The battery of an outdoor robot sits in a folded case 142.6 mm wide and 181.6 mm long, and this part closes it against rain. Heights are from the case's rim. A foam gasket 7 mm wide lies on the rim, and in each corner also on a bead of sealant, level with the rim, that runs 7 mm along both walls; it seals when squeezed to 2 mm. M3 threads are in the case's walls, 6.5 mm below the rim: on both long sides at 33.3 and 153.3 mm from the front, and on the front at 50 mm to either side of the middle. The battery slides into a bay with 5.5 mm of room above the rim, between guides 144 mm apart that it must not enter upside down. A foam pad on the cells presses up from inside. It is opened only for repair; 500 are made each year.

Water should run off outside the joint, so the lid is a shallow tray whose walls overlap the case. I laser-cut and fold it from 1.5 mm 5052 and powder-coat it. At this volume a drawing die isn't worth making.

Outside it measures 146 × 185 mm, which leaves 0.2 mm to the case all round. That width also keeps it from passing between the guides upside down. Its top lies 3.5 mm above the rim, 2 of gasket and 1.5 of sheet, so 2 mm of the bay's room is left.

The walls are 18 mm high and reach 14.5 mm below the rim. Six 3.4 mm holes lie 10 mm below the top, and the screws go in from the sides, so nothing pierces the lid inside the gasket. The corners are left unwelded: their small slits lie outside the sealed room, since the gasket closes them off from within.

The part in OpenSCAD (millimetres):

```openscad
/*
Battery lid.

z = 0 is its top, 3.5 above the case's rim; y = 0 is its front, 1.7 ahead of the case's.
BATTERY_SCREW_Z counts from the battery's underside, 70 below the lid's top.
*/

$fn = 96;

SHEET = 1.5;
CLEAR_3 = 3.4;
WELD_GAP = 0.2;
BATTERY = [146, 185, 70];
BATTERY_LID_H = 18;
BATTERY_SCREW_Z = 60;
BATTERY_SCREW_X = 50;
BATTERY_SCREW_Y = [35, 155];
SIDES = [-1, 1];

back = 2 * SHEET;  // from a bend's outer corner to where its radius begins
wing = back - SHEET - WELD_GAP;
eps = 0.01;

// A rectangle below y = 0 with rounded upper corners.
module arch(width, height, radius) {
    hull() {
        for (side = SIDES)
            translate([side * (width / 2 - radius), -radius])
                circle(r = radius);
        translate([-width / 2, -height])
            square([width, height - radius]);
    }
}

// The floor with two bends and their legs.
module section(width, height) {
    difference() {
        arch(width, height, back);
        translate([0, -SHEET])
            arch(width - 2 * SHEET, height - SHEET + eps, SHEET);
    }
}

// Two opposite walls and the floor between them; below the bends, the walls reach into the corners.
module channel(width, length, height) {
    rotate([90, 0, 0]) {
        linear_extrude(length - 2 * back, center = true)
            section(width, height);
        linear_extrude(length - 2 * (back - wing), center = true)
            for (side = SIDES)
                translate([side * (width - SHEET) / 2 - SHEET / 2, -height])
                    square([SHEET, height - back - SHEET / 2]);
    }
}

// A folded lid from y = 0 whose floor's outside is z = 0.
module tray(width, length, height) {
    translate([0, length / 2, 0]) {
        channel(width, length, height);
        rotate([0, 0, 90])
            channel(length, width, height);
    }
}

// A hole that reaches depth to either side of its place.
module hole(diameter, depth) {
    cylinder(d = diameter, h = 2 * (depth + eps), center = true);
}

difference() {
    tray(BATTERY[0], BATTERY[1], BATTERY_LID_H);

    translate([0, 0, BATTERY_SCREW_Z - BATTERY[2]])
        for (side = SIDES) {
            for (y = BATTERY_SCREW_Y)
                translate([side * BATTERY[0] / 2, y, 0])
                    rotate([0, 90, 0])
                        hole(CLEAR_3, SHEET);
            translate([side * BATTERY_SCREW_X, 0, 0])
                rotate([90, 0, 0])
                    hole(CLEAR_3, SHEET);
        }
}
```
